An emergency door release stands off the wall on a housing that also gives its cables room. Measure from the centre of the open rim: x right, y up, depth toward the wall.

- Seat a front unit whose skirt is 88.3 mm square at the joint. Two M3.5 screws at x ±30.15, y 0 hold it; their tips reach 7.2 mm deep, and they are undone for every wiring job.
- Fix to a flat wall with two 4.2 mm screws, allowing for holes drilled a little out of place.
- Admit 20 mm conduit from behind, above or below. The upper and lower entries stay closed until needed, and a lock nut must have room to turn.
- Terminals project 1.1 mm into the housing near its middle.
- Take a 100 N push toward the wall.
- Depth at most 38 mm.
- Indoors, −10 to +55 °C, UL 94 V-0.
- 100,000 a year.

The housing needs strong threads, three cable entries and a flame rating. I mould it in ABS V0, 87 mm square and 32 mm deep with 2 mm walls, so the front's skirt overhangs it slightly all round.

Screws undone repeatedly would wear threads in plastic, so each pillar has a 4.8 mm bore for a heat-set brass insert. The bore is 9 mm deep, which leaves 1.8 mm below the screw's tip. The pillars are cored from behind to avoid thick lumps, and ribs tie them to the side walls.

Four radial slots, 12 × 4.5 mm, give the wall screws room to shift; any opposite pair will do. The rear cable entry is an open 20.4 mm hole. Above and below, ring grooves cut from outside leave a skin of about 0.7 mm to break out. Two mould slides form them. The ribs beside each knock-out stand 34 mm apart, so that a lock nut can turn.

The part in FreeCAD (millimetres):

```python
"""Back box."""

import math

import FreeCAD as App
import Part
from FreeCAD import Vector

WALL = 2
RIB = 1.2
INSIDE_R = 0.5
RIB_DRAFT = 0.6
BOX, BOX_DEPTH = 87, 32
FLOOR = WALL - BOX_DEPTH
FIXING_PITCH = 60.3
PILLAR_D = 9.6
PILLAR_BORE = (4.8, 9)
CABLE_ENTRY, KNOCKOUT_SKIN = 20.4, 0.5  # for 20 mm conduit or an M20 gland
WALL_SLOT, WALL_SLOT_R = (12, 4.5), 29
BOX_RIB, BOX_RIB_X, BOX_RIB_Z = (1.8, 8), 18, (FLOOR, -2.5)
CORNER_R = 1.3
EDGE_R = 0.8

X, Y, Z = Vector(1, 0, 0), Vector(0, 1, 0), Vector(0, 0, 1)


def inset(height):
    """How far a drafted face leans in over a height."""
    return height * math.tan(math.radians(RIB_DRAFT))


def joined(arcs):
    """A closed wire of arcs with straight lines between them."""
    edges = []
    for i, arc in enumerate(arcs):
        start = arcs[i - 1].lastVertex().Point
        edges += [Part.makeLine(start, arc.firstVertex().Point), arc]
    return Part.Wire(edges)


def block(size, depth, radius, edge_r):
    """A drafted square block that narrows from z = 0 down to its rounded bottom edge."""
    c = size / 2 - radius
    corners = [(c, c), (-c, c), (-c, -c), (c, -c)]
    sections = []
    for z, r in ((0, radius), (-depth, radius - inset(depth))):
        arcs = [
            Part.makeCircle(r, Vector(x, y, z), Z, 90 * i, 90 * (i + 1))
            for i, (x, y) in enumerate(corners)
        ]
        sections.append(joined(arcs))
    solid = Part.makeLoft(sections, True, True)
    bottom = min(solid.Faces, key=lambda face: face.CenterOfMass.z)
    return solid.makeFillet(edge_r, bottom.Edges)


def drafted_rib(x, y, length, width, height):
    """A rib centred on (x, y) that stands on the floor and narrows upwards."""
    sections = []
    for h in (0, height):
        dx, dy = length / 2 - inset(h), width / 2 - inset(h)
        points = [
            Vector(x - dx, y - dy, FLOOR + h),
            Vector(x + dx, y - dy, FLOOR + h),
            Vector(x + dx, y + dy, FLOOR + h),
            Vector(x - dx, y + dy, FLOOR + h),
        ]
        sections.append(Part.makePolygon(points + points[:1]))
    return Part.makeLoft(sections, True, True)


inner = BOX / 2 - WALL
rib_height = BOX_RIB_Z[1] - BOX_RIB_Z[0]

box = block(BOX, BOX_DEPTH, CORNER_R, EDGE_R).cut(block(2 * inner, -FLOOR, 1, INSIDE_R))

# Cored screw pillars, tied to the side walls
tie = ((FIXING_PITCH + PILLAR_D) / 2 - 1.5, inner + 1)
core_r = PILLAR_D / 2 - WALL
core_height = BOX_DEPTH - PILLAR_BORE[1] - WALL
pillars, ties, pillar_cores, pillar_bores = [], [], [], []
for side in (-1, 1):
    x = side * FIXING_PITCH / 2
    pillars.append(
        Part.makeCone(PILLAR_D / 2, PILLAR_D / 2 - inset(-FLOOR), -FLOOR, Vector(x, 0, FLOOR))
    )
    ties.append(
        drafted_rib(side * (tie[0] + tie[1]) / 2, 0, tie[1] - tie[0], BOX_RIB[0], rib_height)
    )
    pillar_cores.append(
        Part.makeCone(core_r, core_r - inset(core_height), core_height, Vector(x, 0, -BOX_DEPTH))
    )
    pillar_bores.append(
        Part.makeCylinder(PILLAR_BORE[0] / 2, PILLAR_BORE[1], Vector(x, 0, -PILLAR_BORE[1]))
    )
box = box.multiFuse(pillars + ties).removeSplitter()
box = box.cut(pillar_cores + pillar_bores)

# Cable entry and slots for the wall screws
entry = Part.makeCylinder(CABLE_ENTRY / 2, WALL, Vector(0, 0, -BOX_DEPTH))
slot_r = WALL_SLOT[1] / 2
slot_half = WALL_SLOT[0] / 2 - slot_r
slot_outline = joined(
    [
        Part.makeCircle(slot_r, Vector(WALL_SLOT_R + slot_half, 0, -BOX_DEPTH), Z, -90, 90),
        Part.makeCircle(slot_r, Vector(WALL_SLOT_R - slot_half, 0, -BOX_DEPTH), Z, 90, 270),
    ]
)
slot = Part.Face(slot_outline).extrude(Z * WALL)
slots = [slot.rotated(Vector(), Z, angle) for angle in (45, 135, 225, 315)]
box = box.cut([entry] + slots)

# Knock-outs in top and bottom, each between two ribs that leave a lock nut room to turn
rib_y = inner + (1 - BOX_RIB[1]) / 2
ribs = [
    drafted_rib(x, y, BOX_RIB[0], BOX_RIB[1] + 1, rib_height)
    for x in (-BOX_RIB_X, BOX_RIB_X)
    for y in (-rib_y, rib_y)
]
knockout_base = Vector(0, -(inner + KNOCKOUT_SKIN), FLOOR / 2)
knockout = Part.makeCylinder(CABLE_ENTRY / 2, WALL, knockout_base, -Y).cut(
    Part.makeCylinder(CABLE_ENTRY / 2 - RIB, WALL, knockout_base, -Y)
)
box = box.multiFuse(ribs).removeSplitter()
box = box.cut([knockout, knockout.mirror(Vector(), Y)])

result = box.removeSplitter()
Part.show(result)
```
